- The touch surface of a power module's release latch, pressed sideways by a bare thumb with up to 20 N.
- It sits on a hardened steel blade, 12 mm high and 0.8 mm thick. Datum: the corner where the blade leaves its bend, measured along the blade.
- The blade is straight from 1.35 mm and ends at 20 mm. Two 4 mm holes lie on its centre line at 7 and 15 mm.
- Nothing may reach beyond 27 mm.
- It must not slide or turn on the blade, and no steel edge may be felt.
- Warm exhaust air passes close by; the plastic must be flame retardant.
- 100,000 a year.

A pushed-on cap could work loose, so the tab is moulded over the blade in PC-ABS V0. Plastic flows through the two 4 mm holes and locks it in both directions without a clip or glue.

The tab starts at 1.3 mm, where the blade becomes straight, and is 22 mm long. It tapers from 3.8 mm thick at the root to 3.0 mm at the tip. That leaves 1.5 mm of plastic over each face of the steel at the root and more than 1.1 mm at the blade's end. It is 16 mm high, so 2 mm covers each long edge, and 3.3 mm stands beyond the end.

The outer corners have a 3 mm radius and the long edges 0.9 mm, for the thumb's sake.

The part in FreeCAD (millimetres):

```python
"""Thumb tab."""

from math import radians, sqrt, tan

import FreeCAD as App
import Part
from FreeCAD import Vector

T = 0.8
LATCH_W = 12
LATCH_R = 1.2
KNEE_ANGLE, BLADE_L, BLADE_ANGLE = 70, 20, 10.5
TAB_START, TAB_L, TAB_ROOT, TAB_TIP = 1.3, 22, 3.8, 3
TAB_H, KEY_D, KEY_AT = 16, 4, (7, 15)  # the tab's height and the holes that key it


def latch_insert():
    """The latch's blade, with the start of its bend at the elbow."""
    bend = (LATCH_R + T / 2) * tan(radians((KNEE_ANGLE + BLADE_ANGLE) / 2))
    z = -T / 2 - LATCH_R
    outer = LATCH_R + T
    y = -LATCH_W / 2
    top_end = Vector(BLADE_L, y, T / 2)
    top_bend = Vector(bend, y, T / 2)
    outer_mid = Vector(bend - outer / sqrt(2), y, z + outer / sqrt(2))
    outer_end = Vector(bend - outer, y, z)
    inner_end = Vector(bend - LATCH_R, y, z)
    inner_mid = Vector(bend - LATCH_R / sqrt(2), y, z + LATCH_R / sqrt(2))
    bottom_bend = Vector(bend, y, -T / 2)
    bottom_end = Vector(BLADE_L, y, -T / 2)
    profile = Part.Wire([
        Part.LineSegment(top_end, top_bend).toShape(),
        Part.Arc(top_bend, outer_mid, outer_end).toShape(),
        Part.LineSegment(outer_end, inner_end).toShape(),
        Part.Arc(inner_end, inner_mid, bottom_bend).toShape(),
        Part.LineSegment(bottom_bend, bottom_end).toShape(),
        Part.LineSegment(bottom_end, top_end).toShape(),
    ])
    blade = Part.Face(profile).extrude(Vector(0, LATCH_W, 0))
    for x in KEY_AT:
        blade = blade.cut(Part.makeCylinder(KEY_D / 2, 2 * T, Vector(x, 0, -T)))
    return blade


end = TAB_START + TAB_L
profile = Part.makePolygon([
    Vector(TAB_START, -TAB_H / 2, -TAB_ROOT / 2),
    Vector(end, -TAB_H / 2, -TAB_TIP / 2),
    Vector(end, -TAB_H / 2, TAB_TIP / 2),
    Vector(TAB_START, -TAB_H / 2, TAB_ROOT / 2),
    Vector(TAB_START, -TAB_H / 2, -TAB_ROOT / 2),
])
tab = Part.Face(profile).extrude(Vector(0, TAB_H, 0))

# the two upright corners at the tip
corners = [
    e for e in tab.Edges
    if abs(e.CenterOfMass.z) < 0.01 and e.CenterOfMass.x > end - 0.01
]
tab = tab.makeFillet(3, corners)

# the rims of the top and bottom, except at the root
rims = [
    e for e in tab.Edges
    if abs(e.CenterOfMass.z) > 1 and e.CenterOfMass.x > TAB_START + 0.01
]
tab = tab.makeFillet(0.9, rims)

result = tab.cut(latch_insert())
Part.show(result)
```
